Six RJ45 jacks show through a steel panel, and this piece frames them and anchors the screws that hold their module. Datum: module centre on the panel's front face, z rearward.

The panel is 1.5 mm thick. Its window spans x ±46.8, y -8.4 to +9.6, with a round notch of R2.95 at x ±49.9, y 0. The jack noses are 15.2 x 16 mm at 15.4 mm pitch, centred on y 0, and stand 2 mm proud of the panel.

Two 2.2 mm tapping screws come from the rear at x ±49.9, y 0. Their tips reach z = 2, and each pulls 150 N. On their axes, the part they clamp begins at z = 8; its end walls come down to z = 2.1, with their inner faces at x ±52.4. It must never touch this one. The next module is centred 110.6 mm away, and a rack screw's head begins 56.9 mm from the datum. Air is -10 to 60 °C. Quantity: 100,000 a year.

A frame with two posts does both jobs in one straight-pull moulding, in PC-ABS V0. It is 107.5 x 26 mm and 2 mm thick, so the noses finish flush. Its window, 92.8 x 16.4 mm, leaves 0.2 mm above and below them. A bevel, 1.8 mm wide and 1.5 mm deep, takes the sharp rim off the front.

The posts are 4.5 mm at the root and 7.4 mm long, so they end 0.6 mm short of the clamped part and the screw's pull always reaches the stack. That part's end walls pass 0.3 mm outside them. The screw has 5.4 mm of thread, about 2.5 diameters, in a 1.6 mm pilot. With the thread cut away, 150 N on 10.3 mm² is 15 MPa. The pilot stops 1.4 mm behind the front face.

An R0.5 root spreads the load into the frame and still leaves 0.2 mm in the notch. Over 40 K a post shifts about 0.13 mm against the steel, so it stays free.

The part in CadQuery (millimetres):

```python
"""Bezel."""

from math import radians, tan
import cadquery as cq

DRAFT = 0.5
SLOPE = tan(radians(DRAFT))
PLAY = 0.2
ROOT_R = 0.5  # fillet round the posts' roots
SIDES = (-1, 1)
PORTS, PORT_PITCH = 6, 15.4
BEZEL_L, BEZEL_H, BEZEL_T, BEVEL_W, BEVEL_T = 107.5, 26, 2, 1.8, 1.5
POST_X, POST_D, POST_H, PILOT_D, PILOT_FLOOR = 49.9, 4.5, 7.4, 1.6, 1.4
NOSE_H = 16
WINDOW_L, WINDOW_H = PORTS * PORT_PITCH + 2 * PLAY, NOSE_H + 2 * PLAY
POSTS = [(side * POST_X, 0) for side in SIDES]


def bevelled_bar(plane, width, length):
    """Bar with the bezel's bevelled cross-section, its back at z = 0."""
    return (
        cq.Workplane(plane)
        .polyline([
            (-width / 2, 0),
            (width / 2, 0),
            (width / 2, BEVEL_T - BEZEL_T),
            (width / 2 - BEVEL_W, -BEZEL_T),
            (BEVEL_W - width / 2, -BEZEL_T),
            (-width / 2, BEVEL_T - BEZEL_T),
        ])
        .close()
        .extrude(length, both=True)
    )


pilot = POST_H + BEZEL_T - PILOT_FLOOR
window = cq.Workplane("XY").rect(WINDOW_L, WINDOW_H).extrude(-BEZEL_T)
posts = cq.Workplane("XY").pushPoints(POSTS).eachpoint(
    cq.Solid.makeCone(POST_D / 2, POST_D / 2 - 2 * POST_H * SLOPE, POST_H)
)
pilots = cq.Workplane("XY", origin=(0, 0, PILOT_FLOOR - BEZEL_T)).pushPoints(POSTS).eachpoint(
    cq.Solid.makeCone(PILOT_D / 2, PILOT_D / 2 + pilot * SLOPE, pilot)
)

bezel = (
    bevelled_bar("XZ", BEZEL_L, BEZEL_H)
    .intersect(bevelled_bar("YZ", BEZEL_H, BEZEL_L))
    .cut(window)
    .union(posts)  # screw posts
)
bezel = bezel.edges("%CIRCLE").edges("<Z").fillet(ROOT_R)
bezel = bezel.cut(pilots)

result = bezel
```
